- Protects a quartz crystal on the circuit board of a toy that is driven into walls and falls off desks.
- Crystal: oval metal can 10.2 × 4 mm, 3.6 mm high including a base flange of 11 × 4.7 × 0.6 mm; 0.5 g.
- Two leads, 0.5 mm thick and 4.88 mm apart, run from its base into the board and are soldered there.
- The can must not touch the board, and knocks should not go straight into the leads.
- Two in each toy, 400,000 a year.

The leads alone would hold the can, and every knock would bend them. I put the can in a soft cup that stands on the board, held down by the soldered crystal and glued round its foot.

Silicone stays soft and bears the heat near the solder joints. It is pressed in a simple two-part mould, with 1° of draft inside and out.

The floor is 0.8 mm thick and keeps the metal off the board. The wall is 1.4 to 1.7 mm thick, or 0.9 to 1.2 mm beside the flange, and 3.5 mm high, so it surrounds the lower 2.7 mm of the can and leaves the top free. The pocket is 10 × 3.8 mm at its mouth, and at its floor a groove of 11.1 × 4.8 mm, 0.6 mm high, takes the base flange. The foot measures 13 × 7.2 mm. The lead holes are 1.4 mm wide, so the 0.5 mm leads pass easily and can flex a little.

Above the flange the pocket grips the can by at least 0.1 mm all round, so that the cup takes part of a sideways knock from the start. In a plain pocket of 11.1 × 5.3 mm, into which the flange simply drops, the wall would stand 0.3 mm off the flange and about 0.7 mm off the can on each side, and leads that are free for only 0.8 mm would bend for good before the wall was touched. Soft silicone stretches over the flange, and off the mould's core, at the groove's undercut, by 15% at most. The cup is also glued to the board, with a bead of neutral-curing silicone adhesive round its foot after soldering. Left loose, it would only move with the can and hang on the same leads. As the cup is soft, the leads still take the rest of each knock, and drops of the finished toy must show that they stay straight.

The model, in build123d:

```python
"""Collar. A soft cup that cushions a crystal against knocks."""

from build123d import *

DRAFT = 1
CRYSTAL_PITCH = 4.88
CRYSTAL_CAN, CRYSTAL_BASE, CRYSTAL_BASE_H = (10.2, 4), (11, 4.7), 0.6
COLLAR_SIZE, COLLAR_H, COLLAR_FLOOR = (13, 7.2), 3.5, 0.8  # the foot is glued to the board
COLLAR_GRIP, BASE_PLAY = 0.1, 0.05  # on each side: on the can, and round its flange


def level(z):
    return Plane.XY.offset(z)


def crystal_pins():
    return GridLocations(CRYSTAL_PITCH, 0, 2, 1)


with BuildPart() as collar:
    with BuildSketch():
        SlotOverall(*COLLAR_SIZE)
    extrude(amount=COLLAR_H, taper=DRAFT)
    with BuildSketch(level(COLLAR_H)):
        SlotOverall(*(size - 2 * COLLAR_GRIP for size in CRYSTAL_CAN))
    extrude(amount=COLLAR_FLOOR - COLLAR_H, taper=DRAFT, mode=Mode.SUBTRACT)
    with BuildSketch(level(COLLAR_FLOOR)):  # groove for the flange
        SlotOverall(*(size + 2 * BASE_PLAY for size in CRYSTAL_BASE))
    extrude(amount=CRYSTAL_BASE_H, mode=Mode.SUBTRACT)
    with crystal_pins():
        Cylinder(0.7, COLLAR_H, mode=Mode.SUBTRACT)

result = collar.part
```
